Robot builders can add lamps to the front and back of a small outdoor robot. Each lamp place needs a cover that spreads the light of a 5 mm wide lamp strip lying along its upper edge.

- Mounting: flat upright metal panel with two M5 threads, level, 52.4 mm apart. Datum: midway between them.
- Screw heads: 8.5 mm across.
- The strip's wires enter the panel through two 2 mm holes, 8.5 mm above the datum and 14.25 mm to either side. These must stay open.
- Free length on the panel: 82 mm, centred.
- Exposed to sun, grit and brushing twigs; carries no other load.
- Quantity: 2,000 a year.

Light enters at the top edge, so the bar's thickness should match the strip: 5 mm. Clear polycarbonate carries the light and survives stones and twigs better than a brittle plastic would, though grit scratches it. Sun yellows plain polycarbonate and makes it brittle, so the sheet must be a UV-protected grade, with a protected face outward. The shape is flat, and routing it from sheet leaves nothing to tool up for.

The whole back face, which lies against the panel, is sanded matt so that it scatters light out through the front. Between two smooth faces most of the light runs on to the lower edge, and the front stays nearly dark: light from the top edge meets the faces at about 51 degrees or more, and beyond 39 degrees a smooth face reflects all of it. The sheet is sanded before routing, on one side only; the front stays smooth and keeps its UV protection.

The wire holes set the height. Their lower edges are 7.5 mm above the datum, and a 13 mm bar reaches 6.5 mm, so 1 mm stays free. The same 13 mm leaves a little over 2 mm above and below each screw head.

At 62 mm long, the bar extends 4.8 mm past each screw centre, which supports the whole head. The two holes are 5.5 mm for M5 screws, and the corners have a 2 mm radius.

The model, in build123d:

```python
"""Light cover, lying on its back: the origin is the datum, y points up the panel and z away from it."""

from build123d import *

M5_CLEAR = 5.5
LIGHT_L, LIGHT_H, LIGHT_R, LIGHT_PITCH = 62, 13, 2, 52.4
CLEAR_T = 5

with BuildPart() as cover:
    with BuildSketch():
        RectangleRounded(LIGHT_L, LIGHT_H, LIGHT_R)
        with GridLocations(LIGHT_PITCH, 0, 2, 1):
            Circle(M5_CLEAR / 2, mode=Mode.SUBTRACT)
    extrude(amount=CLEAR_T)  # the back, at z = 0, is sanded matt all over; the front stays smooth

result = cover.part
```
